Fixed link of a twin-rod pneumatic slide, holding cylinders, guides and stops. Datum: centre of the foot; x along the stroke, z up.

- Two pistons for 16 mm bores at y ±20, z 17.5; seals sweep x ±26. Proof pressure 1.5 MPa.
- Outward from x ±49 on each axis: seal housing (flange 19 × 6, spigot 17 × 5 pointing inboard), bushing 19 × 29, DIN 472 ring 19 × 1.
- Piston seals, 16.6 free, enter from the ends.
- M10 × 1 absorbers at y 0, z 20.5, reaching in to x ±49.5.
- M5 air ports at the back, one per direction, each serving both cylinders.
- Bed: M5 bolts from above or M6 from below at x ±32.5, y ±34; 5 mm dowels at x ±32.5, y 0.
- M3 screws in the front at x ±52, z 23.5.
- A 3.4 mm lead crosses each end, front to back.
- Load passes at z 32.5.
- 1,200 a year; little money for tooling.

Two pressure-tight bores in one long block suit a two-hole extrusion in 6063-T6. It needs only a modest die, and the bores are finished from existing holes.

The stack outboard of x 49 takes 38 mm with its ring's edge, so the body is 174 mm long. At 30 mm high it keeps 3 mm above the bushing seats and stays 2.5 mm under the load.

Between cylinder and housing I open a 17 mm chamber. The ports enter there at x ±41, each drilled on through the web into the front chamber. The piston seals pass these edges without touching and enter the cylinder over a 30° cone.

The bores are cut 0.03 mm over size, since 25 µm of hard anodising closes them by 0.025 mm. The dowel holes have the same room, at 5.03 mm H7: from a plain 5 mm the coat would leave them at 4.975 mm, too tight for a 5 mm pin. Two channels in the foot leave three lands to stand on. A groove 3.2 mm wide and 4 mm deep grips each lead and bends round beneath the bushings. At 78 mm wide, the body has only 0.5 mm left between the bolt counterbores and its sides.

The part in CadQuery (millimetres):

```python
"""Body."""

import math
import cadquery as cq

BORE = 16
ROD_PITCH = 40
AXIS_Z = 17.5
ROD_Y = (-ROD_PITCH / 2, ROD_PITCH / 2)
PITCH = {2.5: 0.45, 3: 0.5, 4: 0.7, 5: 0.8, 6: 1.0, 8: 0.75, 10: 1.0}  # M8 and M10 are fine threads
BREAK = 0.3  # chamfer on edges and on the mouths of holes
LEAD_IN = 0.5
SCREW_D = 3
DOWEL_D, DOWEL_DEPTH, DOWEL_DRILL, DOWEL_DRILL_DEPTH = 5, 6, 4.8, 7  # for ISO 2338 pins
BODY_L, BODY_W = 174, 78
BODY_H = 30
BODY_R = 0.5
RELIEF_W, RELIEF_H, RELIEF_R, RELIEF_Y = 20, 4, 2, 18  # two channels leave three lands to stand on
COAT_ROOM = 0.03  # the bores and dowel holes are cut H7 this far over size; 25 um of hard anodising closes them by 0.025
SEAT_D, SEAT_DEPTH = 19, 38  # for an LM10UU bushing and the seal housing
CHAMBER_D, CHAMBER_DEPTH = 17, 50  # the passages open here, clear of the piston seal (16.6 free) on its way in
SEAL_LEAD, SEAL_LEAD_ANGLE = 0.4, 30  # the seals enter chamber and cylinder over these cones
CLIP_GROOVE_D, CLIP_GROOVE_W, CLIP_EDGE = 20, 1.1, 1.8  # DIN 472 for a 19 mm bore
MOUNT_X, MOUNT_Y = 32.5, 34
MOUNT_D, MOUNT_SINK_D, MOUNT_SINK_DEPTH = 5.1, 9, 5.5
MOUNT_THREAD, MOUNT_THREAD_DEPTH = 6, 12  # tapped from below
PORT_X, PORT_THREAD, PORT_THREAD_DEPTH = 41, 5, 6  # M5 x 0.8 air ports in the back face
PASSAGE_D = 4.2  # each port runs on through the web into the front bore
PASSAGE_DEPTH = BODY_W / 2 + ROD_PITCH / 2 - CHAMBER_D / 2 + 0.6
BLOCK_THREAD_DEPTH, BLOCK_DRILL_DEPTH = 6, 7.5
WAY_W, WAY_DEPTH = 3.2, 4  # a groove across each end face grips a switch lead, and keeps it from the moving frame
WAY_Z, WAY_SLOPE = 4, 45  # from its mouth, which the lead covers, it falls at this angle and passes under the bushings
STOP_RISE = 3  # absorbers and stoppers lie this far above the rods
ABSORBER_D = 10
ABSORBER_THREAD_DEPTH, ABSORBER_HOLE_DEPTH = 19, 39
BLOCK_SCREW_X = 52
BLOCK_SCREW_Z = 23.5
STOP_Z = AXIS_Z + STOP_RISE
WAY_R = AXIS_Z - WAY_Z  # the lead's groove bends about the front rod
MOUNT_HOLES = [(sx * MOUNT_X, sy * MOUNT_Y) for sx in (-1, 1) for sy in (-1, 1)]
SIDES = (-1, 1)


def plain_hole(body, face, points, d, depth, edge=BREAK):
    """Chamfered holes at points of the workplane `face`."""
    return body.copyWorkplane(face).pushPoints(points).cskHole(d, d + 2 * edge, 90, depth)


def tapped_hole(body, face, points, d, thread_depth, drill_depth=None, edge=BREAK):
    body = plain_hole(body, face, points, d, thread_depth, edge)
    if drill_depth:
        body = body.pushPoints(points).hole(d - PITCH[d], drill_depth)
    return body


def dowel_hole(body, face, points):
    body = plain_hole(body, face, points, DOWEL_D + COAT_ROOM, DOWEL_DEPTH)
    return body.pushPoints(points).hole(DOWEL_DRILL, DOWEL_DRILL_DEPTH)


def around_rod(r, angle):
    """A point (y, z) at radius r about the front rod, at this angle from straight below it."""
    a = math.radians(angle)
    return ROD_Y[0] - r * math.sin(a), AXIS_Z - r * math.cos(a)


def lead_way():
    """The groove for a switch lead."""
    reach = BODY_W / 2 + WAY_W
    slope = math.radians(WAY_SLOPE)
    rise = (-reach * math.cos(slope), reach * math.sin(slope))
    inner, outer = WAY_R - WAY_W / 2, WAY_R + WAY_W / 2
    return (
        cq.Workplane("YZ")
        .moveTo(reach, AXIS_Z - outer)
        .lineTo(*around_rod(outer, 0))
        .threePointArc(around_rod(outer, WAY_SLOPE / 2), around_rod(outer, WAY_SLOPE))
        .line(*rise)
        .lineTo(*[p + q for p, q in zip(around_rod(inner, WAY_SLOPE), rise)])
        .lineTo(*around_rod(inner, WAY_SLOPE))
        .threePointArc(around_rod(inner, WAY_SLOPE / 2), around_rod(inner, 0))
        .lineTo(reach, AXIS_Z - inner)
        .close()
        .extrude(WAY_DEPTH)
    )


def rod_bore():
    """Cylinder bore, port chambers, bushing seats and ring grooves along one rod."""
    seat, chamber, bore = [(d + COAT_ROOM) / 2 for d in (SEAT_D, CHAMBER_D, BORE)]
    # depth from the end face, radius
    steps = [
        (0, 0),
        (0, seat + LEAD_IN),
        (LEAD_IN, seat),
        (CLIP_EDGE, seat),
        (CLIP_EDGE, CLIP_GROOVE_D / 2),
        (CLIP_EDGE + CLIP_GROOVE_W, CLIP_GROOVE_D / 2),
        (CLIP_EDGE + CLIP_GROOVE_W, seat),
        (SEAT_DEPTH, seat),
        (SEAT_DEPTH, chamber + SEAL_LEAD),
        (SEAT_DEPTH + cone, chamber),
        (CHAMBER_DEPTH, chamber),
        (CHAMBER_DEPTH, bore + SEAL_LEAD),
        (CHAMBER_DEPTH + cone, bore),
    ]
    left = [(depth - end, r) for depth, r in steps]
    right = [(-x, r) for x, r in reversed(left)]
    return (
        cq.Workplane("XY", origin=(0, 0, AXIS_Z))
        .polyline(left + right)
        .close()
        .revolve(360, (0, 0, 0), (1, 0, 0))
    )


end = BODY_L / 2
cone = SEAL_LEAD / math.tan(math.radians(SEAL_LEAD_ANGLE))

reliefs = (
    cq.Workplane("YZ")
    .pushPoints([(-RELIEF_Y, 0), (RELIEF_Y, 0)])
    .rect(RELIEF_W, 2 * RELIEF_H)
    .extrude(end, both=True)
    .edges("|X")
    .fillet(RELIEF_R)
)
body = (
    cq.Workplane("XY")
    .box(BODY_L, BODY_W, BODY_H, centered=(True, True, False))
    .edges("|X and >Z")
    .fillet(BODY_R)
    .cut(reliefs)
)

# cylinder bores, port chambers, bushing seats and ring grooves
for y in ROD_Y:
    body = body.cut(rod_bore().translate((0, y, 0)))

for x in (-end, end - WAY_DEPTH):
    body = body.cut(lead_way().translate((x, 0, 0)))

for plane, x in (("ZY", -end), ("YZ", end)):
    end_face = cq.Workplane(plane, origin=(x, 0, STOP_Z))
    body = tapped_hole(body, end_face, [(0, 0)], ABSORBER_D, ABSORBER_THREAD_DEPTH, ABSORBER_HOLE_DEPTH)

# air port and cross passage
back = cq.Workplane("ZX", origin=(0, BODY_W / 2, AXIS_Z))
ports = [(0, side * PORT_X) for side in SIDES]
body = tapped_hole(body, back, ports, PORT_THREAD, PORT_THREAD_DEPTH)
body = body.pushPoints(ports).hole(PASSAGE_D, PASSAGE_DEPTH)

front = cq.Workplane("XZ", origin=(0, -BODY_W / 2, BLOCK_SCREW_Z))
block_screws = [(side * BLOCK_SCREW_X, 0) for side in SIDES]
body = tapped_hole(body, front, block_screws, SCREW_D, BLOCK_THREAD_DEPTH, BLOCK_DRILL_DEPTH)

bottom = cq.Workplane(cq.Plane(origin=(0, 0, 0), xDir=(1, 0, 0), normal=(0, 0, -1)))
body = dowel_hole(body, bottom, [(side * MOUNT_X, 0) for side in SIDES])

top = cq.Workplane("XY", origin=(0, 0, BODY_H))
body = plain_hole(body, top, MOUNT_HOLES, MOUNT_SINK_D, MOUNT_SINK_DEPTH)
body = body.pushPoints(MOUNT_HOLES).hole(MOUNT_D, BODY_H)
body = tapped_hole(body, bottom, MOUNT_HOLES, MOUNT_THREAD, MOUNT_THREAD_DEPTH)

result = body
```
